A robot's forearm is a milled half shell, and this cover closes its open side. It carries no load, but must survive knocks and falls, and come off with a hex key. 400 a year, one shape for both arms.

Datum: the elbow axis; x along the forearm, z up, y across, in mm.

- The forearm's edge lies at y = -5. It spans about z -38 to 10 at x = 90, -36 to 6 at x = 170, and -33 to 3 at x = 260.
- It has M3 threads at x 75, 150 and 225, all at z = -15.
- The elbow drive, 82 across on the axis, reaches y = -35; the cover swings round it.
- With the forearm level, the upper arm's own cover stands over the drive: from z = 27 up behind x = 7, and from z = 60 up in front of that, but no further forward than x = 11, or 13 at its top. From level the forearm bends 71.6° up and 149.5° down.
- A rubber ball begins at x = 260.
- Outside, stay within y = -35.

At 400 a year a mould pays, and a moulded skin takes knocks better than a brittle or thin metal one. I choose PC-ABS with an even wall of 2.2 mm, and 1° of draft toward -y, the way the mould opens.

The outside carries on the forearm's section, so the two halves read as one limb. It narrows from about 23 mm off the axis plane at x = 90 to 18 at the tip. At the elbow the end is cut to a 45 mm radius, which leaves 4 mm round the drive as the arm swings. Its lower corner is cut off straight at x = 33, and so stays 7 mm below the upper arm's cover when the arm is bent fully down. Bent fully up, the top corner passes that cover by only about 1 mm. At the other end it stops 0.2 mm short of the ball.

Three M3 screws sit in wells that reach down to the forearm, with a floor of 2.5 mm under each head. The screws therefore clamp plastic straight onto metal and don't bend the skin.

The model, in CadQuery:

```python
"""Forearm cover."""

import math
import cadquery as cq

TIP = (280, -15)
DRAFT, WELL_FLOOR = 1, 2.5  # of mouldings, and under their screws
CLEAR = {2.5: 2.9, 3: 3.4, 4: 4.5, 5: 5.5, 6: 6.6}
COVER_WALL = 2.2
FOREARM_ROWS = ((-46, -48, 48, -30, 38, 5), (10, -48, 48, -30, 38, 5), (45, -42, 24, -29, 35, 3.5), (90, -38, 10, -23, 24, 2.6), (170, -36, 6, -20, 20, 2.3), (260, -33, 3, -18, 18, 2.1))
FOREARM_OUTLINE = ((0, 0, 42), (260, -40, 5), (260, 15, 5), (100, 9, 5), (49.5, 12.5, -8))
FOREARM_SPLIT, FOREARM_CLEAR = -5, (45, 33)
FOREARM_SCREWS = ((75, -15), (150, -15), (225, -15))
BALL_FLAT = 20


def belt(workplane, circles, inset=0):
    """The outline of arcs and tangents that a belt takes round the circles."""
    circles = [(x, y, r - inset) for x, y, r in circles]
    normals = []
    for (xa, ya, ra), (xb, yb, rb) in zip(circles, circles[1:] + circles[:1]):
        length = math.hypot(xb - xa, yb - ya)
        normals.append(math.degrees(math.atan2(yb - ya, xb - xa) - math.acos((ra - rb) / length)))

    def on(circle, angle):
        x, y, r = circle
        return x + r * math.cos(math.radians(angle)), y + r * math.sin(math.radians(angle))

    outline = workplane.moveTo(*on(circles[0], normals[-1]))
    for k, circle in enumerate(circles):
        after = circles[(k + 1) % len(circles)]
        turn = (normals[k] - normals[k - 1]) % math.copysign(360, circle[2])
        outline = outline.threePointArc(on(circle, normals[k - 1] + turn / 2), on(circle, normals[k - 1] + turn))
        outline = outline.lineTo(*on(after, normals[k]))
    return outline.close()


def cones(points, d, start, end, draft=DRAFT):
    """Moulded holes that widen toward -Y from the split, at places (x, z)."""
    widest = d / 2 + (end - start) * math.tan(math.radians(draft))
    cone = cq.Solid.makeCone(d / 2, widest, end - start, cq.Vector(0, 0, start), cq.Vector(0, 0, 1))
    places = cq.Workplane("XZ", origin=(0, FOREARM_SPLIT, 0)).pushPoints(points)
    return places.eachpoint(lambda place: cone.moved(place), True)


def section(x, a0, a1, y0, n, mid):
    """The half toward -Y of a superellipse across the body, widest at y = mid."""
    middle, half, high = (a0 + a1) / 2, (a1 - a0) / 2, y0 - mid
    turns = [k * math.pi / 200 for k in range(201)]
    fine = [
        cq.Vector(
            x,
            mid + high * round(math.sin(t), 12) ** (2 / n),
            middle + half * math.copysign(abs(math.cos(t)) ** (2 / n), math.cos(t)),
        )
        for t in turns
    ]
    run = [0]
    for p, q in zip(fine, fine[1:]):
        run.append(run[-1] + (q - p).Length)
    points = [fine[0]]
    for k in range(1, 12):
        s = run[-1] * k / 12
        i = max(j for j, r in enumerate(run) if r <= s)
        points.append(fine[i] + (fine[i + 1] - fine[i]) * ((s - run[i]) / (run[i + 1] - run[i])))
    points.append(fine[-1])
    ways = [cq.Vector(0, way * run[-1] / 12, 0) for way in (-1, 1)]
    curve = cq.Edge.makeSpline(points, tangents=ways, parameters=list(range(13)), scale=False)
    return cq.Wire.assembleEdges([curve, cq.Edge.makeLine(fine[-1], fine[0])])


def even(rows, count=24):
    """Rows at even steps, on curves that pass through the given ones and never overshoot them."""
    steps = [b[0] - a[0] for a, b in zip(rows, rows[1:])]
    rates = [[(v - u) / h for u, v in zip(a, b)] for a, b, h in zip(rows, rows[1:], steps)]
    slopes = [rates[0], *([2 * p * q / (p + q) if p * q > 0 else 0 for p, q in zip(a, b)] for a, b in zip(rates, rates[1:])), rates[-1]]
    out = []
    for i in range(count):
        s, k = i * sum(steps) / (count - 1), 0
        while k < len(steps) - 1 and s > steps[k]:
            s, k = s - steps[k], k + 1
        t, h = s / steps[k], steps[k]
        out.append([(1 + 2 * t) * (1 - t) ** 2 * a + t * (1 - t) ** 2 * h * p + t * t * (3 - 2 * t) * b + t * t * (t - 1) * h * q
                    for a, b, p, q in zip(rows[k], rows[k + 1], slopes[k], slopes[k + 1])])
    return out


def skin(rows, mid=0, wall=0):
    """The sections to loft a limb through; with a wall, those of the room inside it."""
    return [section(x, a0 + wall, a1 - wall, y0 + wall, n, mid + bool(wall)) for x, a0, a1, y0, _, n in even(rows)]


def forearm_cover_body(inset=0):
    around, behind = FOREARM_CLEAR
    front = TIP[0] - BALL_FLAT - 0.2
    top = FOREARM_SPLIT + 1
    outline = belt(cq.Workplane("XZ", origin=(0, top, 0)), FOREARM_OUTLINE, inset).extrude(top + 40, taper=DRAFT)
    ends = (
        cq.Workplane("XZ", origin=((behind + front) / 2, top, 0))
        .rect(front - behind - 2 * inset, 120)
        .extrude(top + 40, taper=DRAFT)
    )
    body = (
        cq.Workplane(obj=cq.Solid.makeLoft(skin(FOREARM_ROWS, FOREARM_SPLIT, inset)))
        .intersect(outline)
        .intersect(ends)
        .cut(cones([(0, 0)], 2 * (around + inset), -2, 40))
    )
    if inset:
        body = body.cut(cones(FOREARM_SCREWS, 9.4, -2, 40))
    return body


screw_holes = (
    cq.Workplane("XZ", origin=(0, FOREARM_SPLIT, 0))
    .pushPoints(FOREARM_SCREWS)
    .circle(CLEAR[3] / 2)
    .extrude(WELL_FLOOR)
)

result = (
    forearm_cover_body()
    .cut(forearm_cover_body(COVER_WALL))
    .cut(screw_holes)
    .cut(cones(FOREARM_SCREWS, 6.4, WELL_FLOOR, 40))
)
```
